Front half of a spraying drone's centre frame. Datum in mm: x right, y forward of a line 824 ahead of the rear rotors' axes, z above the arm axis. Covers meet it at z = ±34.

- Arm sockets: faces centred at (±205, 305, 0), turned 40° forward of sideways; four M6 each, 58 x 46.
- Side beams, 38.1 wide, 57.15 high, glued in: at x = ±190, ending at y = 254; M6 through at (±200, 204).
- Legs, below: same bolts, plus M6 at (±158, 270) and (±153, 240).
- Floor: battery socket M5 (±40, 244); radio M4 (±62, 312); cover posts M4 (±105, 242), (±116, 352); cables 12 mm (±97, 368); boards centred (±46, 372), M3 at 78 x 42.
- Nose: radar M4 (±32, 411, 10), its cable (0, 411, 8); skirt M3 (±151, 366), z = -16 and 14.

The front arms' cables leave through the sockets, the rear arms' through the side beams. Each arm lifts 744 N, 823 mm outside its face. Wet. 10,000 a year.

Each arm puts 744 x 0.823 = 612 N m into a corner, and everything else is light. The frame is therefore an open tray, 68 mm deep, with its metal where that moment travels.

Outer walls are 5.2 mm and the floor 3.5 mm. Two 4.2 mm webs lead the bending from the corners into the side beams, and a spar at y = 334 ties left to right. Each beam slides 62 mm into a sleeve with 0.2 mm of room a side at its bottom and 0.7 at its mouth, deep enough to pass the moment on as a couple. Glue fills that room, or the beam would rock in it.

With so many fixing points on one part, die casting in A380 pays at 10,000 a year: board posts, sleeves and windows come out of the tool. The walls lean 1 degree for release, the arm faces with them. All screw holes are then drilled in a jig. Each arm face has a 40 mm hole for the cables, and six small holes drain the floor.

The model, in CadQuery:

```python
"""Front frame. A die-cast tray across the aircraft: two corners for the arm stubs, two sleeves for the side beams. Its inside is open at the top. x and y are the brief's; z is 700 at the arm axis, where the brief has 0."""

import math
import cadquery as cq

ROTOR_XY, ARM_Z, ARM_REACH = 824, 700, 510  # rotor axis from the middle; height of the arms; hinge to rotor axis
FRONT_SWEEP = 40
FRONT_EXTRA = 15  # added to the front stubs, so that the lower blades clear the legs
FRAME_HALF, FRAME_FLOOR, FRAME_WALL, FRAME_DRAFT = 34, 3.5, 5.2, 1
FRONT_WALL = 298 + FRONT_EXTRA  # from the hinge to the frame's corner
SOCKET_BOLTS = [(x, y) for y in (-23, 23) for x in (-29, 29)]  # they carry the arm's whole bending, and are tightened to 9 N m
BEAM_X = 190
BEAM_W = 38.1
BEAM_H = 57.15
BEAM_END = 254
SLEEVE = 62
BEAM_BOLT_X, BEAM_BOLT_Y = 200, 204
POSTS = [(x * s, y) for x, y in ((105, 242), (116, 352)) for s in (1, -1)]
NOSE_BOARD_AT = (46, 372)
NOSE_BOARD_SCREWS = [(x, y) for x in (-39, 39) for y in (-21, 21)]
FEED_GROMMET, GROMMET_D = (97, 368), 12  # in the frame's floor
RADIO_SCREWS = [(-62, 312), (62, 312)]
DRAINS = [(s * x, y) for x, y in ((180, 305), (125, 290), (110, 385)) for s in (1, -1)]
LEG_SPLAY, FRONT_RAKE = 13, 11
FRONT_TEE = (274, 300, 391)


def tan(angle):
    return math.tan(math.radians(angle))


def polar(r, angle):
    return r * math.cos(math.radians(angle)), r * math.sin(math.radians(angle))


def facing(origin, way):
    """A workplane at origin whose z points that way, with x level and y up."""
    return cq.Workplane(cq.Plane(origin, (-way[1], way[0], 0), way))


def rect(x0, x1, y0, y1, r=0):
    return [(x0, y0, r), (x1, y0, r), (x1, y1, r), (x0, y1, r)]


def both_sides(half):
    """An outline from its half, mirrored in x."""
    return [*half, *((-x, *rest) for x, *rest in reversed(half))]


def outline(corners, inset=0):
    """A closed wire through corners (x, y) or (x, y, radius), moved inward by inset."""
    points = [cq.Vector(c[0], c[1]) for c in corners]
    sense = math.copysign(1, sum(a.cross(b).z for a, b in zip(points, points[1:] + points[:1])))
    turns = []
    for k, corner in enumerate(corners):
        before = (points[k] - points[k - 1]).normalized()
        after = (points[(k + 1) % len(points)] - points[k]).normalized()
        bend = math.atan2(before.cross(after).z, before.dot(after))
        left = cq.Vector(0, 0, 1).cross(before + after).normalized()
        p = points[k] + left * (sense * inset / math.cos(bend / 2))
        if len(corner) < 3 or not corner[2]:
            turns.append((p,))
            continue
        r = max(corner[2] - inset * sense * math.copysign(1, bend), 0.2)
        reach = r * abs(math.tan(bend / 2))
        turns.append((p - before * reach, p + left * math.copysign(r / math.cos(bend / 2) - r, bend), p + after * reach))
    edges = []
    for turn, following in zip(turns, turns[1:] + turns[:1]):
        if len(turn) == 3:
            edges.append(cq.Edge.makeThreePointArc(*turn))
        if (following[0] - turn[-1]).Length > 1e-6:
            edges.append(cq.Edge.makeLine(turn[-1], following[0]))
    return cq.Wire.assembleEdges(edges)


def pad(corners, z0, z1, draft, plane="XY", inset=0):
    """Extrudes an outline from z0 to z1; it narrows by the draft on the way."""
    at = cq.Plane.named(plane).location
    start = outline(corners, inset).moved(at * cq.Location((0, 0, z0)))
    end = outline(corners, inset + abs(z1 - z0) * tan(draft)).moved(at * cq.Location((0, 0, z1)))
    return cq.Workplane(obj=cq.Solid.makeLoft([start, end], True))


def drill(at, places, d, depth):
    """Tools for machined holes, with the drill's point; threads stand at their major diameter. A negative depth goes against the workplane's z."""
    r = d / 2
    tip = depth + math.copysign(r / tan(59), depth)
    tool = cq.Workplane("XZ").polyline([(0, 0), (r, 0), (r, depth), (0, tip)]).close().revolve(360, (0, 0, 0), (0, 1, 0)).val()
    return at.pushPoints(places).eachpoint(lambda loc: tool.moved(loc), True)


FRAME_TOP, FRAME_BOTTOM = ARM_Z + FRAME_HALF, ARM_Z - FRAME_HALF
DECK_Z = FRAME_BOTTOM + FRAME_FLOOR
NOSE_BOARD_Z, FRAME_NOSE = DECK_Z + 6, 412


def stub_place(side, draft=0):
    """Where the arm's axis leaves the frame: z outward, y up. side: 1 right, -1 left."""
    x, y = polar(1, FRONT_SWEEP)
    reach = ARM_REACH - FRONT_EXTRA + FRONT_WALL
    return facing((side * (ROTOR_XY - reach * x), ROTOR_XY - reach * y, ARM_Z), (side * x, y, -tan(draft)))


def leg_bolts():
    """The first one also passes through the side beam."""
    rise = FRAME_BOTTOM - FRONT_TEE[2]
    x = FRONT_TEE[0] - rise * tan(LEG_SPLAY) / polar(1, FRONT_RAKE)[0]
    y = FRONT_TEE[1] - rise * tan(FRONT_RAKE)
    return [(BEAM_BOLT_X, BEAM_BOLT_Y), (x - 51, y + 24), (x - 56, y - 6)]


RADAR_WALL = facing((0, FRAME_NOSE - 2 * FRAME_HALF * tan(FRAME_DRAFT), FRAME_BOTTOM), (0, 1, -tan(FRAME_DRAFT)))
RADAR_SCREWS, SOCKET_SCREWS = [(-32, 44), (32, 44)], [(-40, 244), (40, 244)]
BOARD_POSTS = [(s * NOSE_BOARD_AT[0] + x, NOSE_BOARD_AT[1] + y) for s in (-1, 1) for x, y in NOSE_BOARD_SCREWS]
FRAME_EDGE, SPAR_Y, WEB_T = BEAM_X - BEAM_W / 2 - 0.4, 334, 4.2
NOSE_Y = 448
COVER_WALL = 2.4


def frame_plan():
    """The rim of the frame's tray."""
    corner = stub_place(1).plane
    inner, outer = (corner.toWorldCoords((x, 0, FRAME_HALF * tan(FRAME_DRAFT))) for x in (45, -45))
    return both_sides([
        (FRAME_EDGE, 222),
        (FRAME_EDGE, BEAM_END),
        (outer.x - 6, BEAM_END, 6),
        (outer.x, outer.y, 6),
        (inner.x, inner.y, 10),
        (98, FRAME_NOSE, 10),
    ])


# the tray and its sleeves
plan = frame_plan()
frame = pad(plan, FRAME_TOP, FRAME_BOTTOM, FRAME_DRAFT)
corner = plan[2][0]
sleeve = [(BEAM_X - 23.5, -3.5), (corner + 0.5, -3.5), (BEAM_X + 26, SLEEVE), (BEAM_X - 23.5, SLEEVE)]
for side in (1, -1):
    frame = frame.union(pad([(side * x, BEAM_END - y, 2) for x, y in sleeve], FRAME_TOP, FRAME_BOTTOM, FRAME_DRAFT))
frame = frame.cut(pad(plan, FRAME_TOP, DECK_Z, FRAME_DRAFT, inset=FRAME_WALL))

# webs lead the arms' bending into the beams and across the aircraft
webs = [rect(s * (FRAME_EDGE - 1 - WEB_T), s * (FRAME_EDGE - 1), BEAM_END - 3, BEAM_END + 100) for s in (1, -1)]
webs.append(both_sides([(58, SPAR_Y), (FRAME_EDGE - 3, SPAR_Y - 4), (FRAME_EDGE - 3, SPAR_Y - 4 + WEB_T), (58, SPAR_Y + WEB_T)]))
inside = pad(plan, FRAME_TOP, DECK_Z - 1, FRAME_DRAFT, inset=1)
for web in webs:
    frame = frame.union(inside.intersect(pad(web, FRAME_TOP, FRAME_BOTTOM, -0.6)))

for s in (1, -1):
    # for the side beams, and beside them between the two gussets of each corner
    for x0, x1 in ((-BEAM_W / 2, BEAM_W / 2), (24, 70)):
        pocket = rect(s * (BEAM_X + x0), s * (BEAM_X + x1), ARM_Z - BEAM_H / 2, ARM_Z + BEAM_H / 2, 2)
        frame = frame.cut(pad(pocket, -BEAM_END, -BEAM_END + SLEEVE + 2, -0.5, "XZ", inset=-0.2))
    beam_window = rect(s * BEAM_X - 16.5, s * BEAM_X + 16.5, ARM_Z - 20, ARM_Z + 20, 6)
    frame = frame.cut(pad(beam_window, -BEAM_END + 1, -BEAM_END - 7, 2, "XZ"))
    cable_window = rect(288, 312, ARM_Z - 19, ARM_Z + 17, 10)
    frame = frame.cut(pad(cable_window, s * 160, s * 300, -0.6, "YZ"))

# bosses for the nose board
height = NOSE_BOARD_Z - DECK_Z + 1
boss = cq.Solid.makeCone(5.8 / 2 + height * tan(3), 5.8 / 2, height)
frame = frame.union(
    cq.Workplane("XY", origin=(0, 0, DECK_Z - 1)).pushPoints(BOARD_POSTS).eachpoint(lambda loc: boss.moved(loc), True)
)

# machined holes
bottom = cq.Workplane("XY", origin=(0, 0, FRAME_BOTTOM))
top = cq.Workplane("XY", origin=(0, 0, FRAME_TOP))
board = cq.Workplane("XY", origin=(0, 0, NOSE_BOARD_Z))
holes = [
    drill(bottom, [(s * x, y) for x, y in leg_bolts() for s in (1, -1)], 6.6, 8),
    drill(top, [(s * BEAM_BOLT_X, BEAM_BOLT_Y) for s in (1, -1)], 6.6, -8),
    drill(bottom, POSTS + RADIO_SCREWS, 4.5, 5),
    drill(bottom, SOCKET_SCREWS + DRAINS, 5.5, 5),
    drill(bottom, [(s * FEED_GROMMET[0], FEED_GROMMET[1]) for s in (1, -1)], GROMMET_D, 5),
    drill(board, BOARD_POSTS, 3, -13),
    drill(RADAR_WALL, RADAR_SCREWS, 4.5, -6),
    drill(RADAR_WALL, [(0, 42)], 18, -6),
]
for side in (1, -1):
    wall = stub_place(side, FRAME_DRAFT)
    holes += [drill(wall, [(0, 0)], 40, -5), drill(wall, SOCKET_BOLTS, 6.6, -6)]
    # two screws on each side steady the nose cover's skirt
    skirt = facing((side * 82, NOSE_Y, FRAME_BOTTOM), (side * 0.68, 0.73, 0.03))
    holes.append(drill(skirt, [(-side * 106, up, -COVER_WALL - 10) for up in (18, 48)], 3, -11))
for tools in holes:
    frame = frame.cut(tools)

result = frame
```
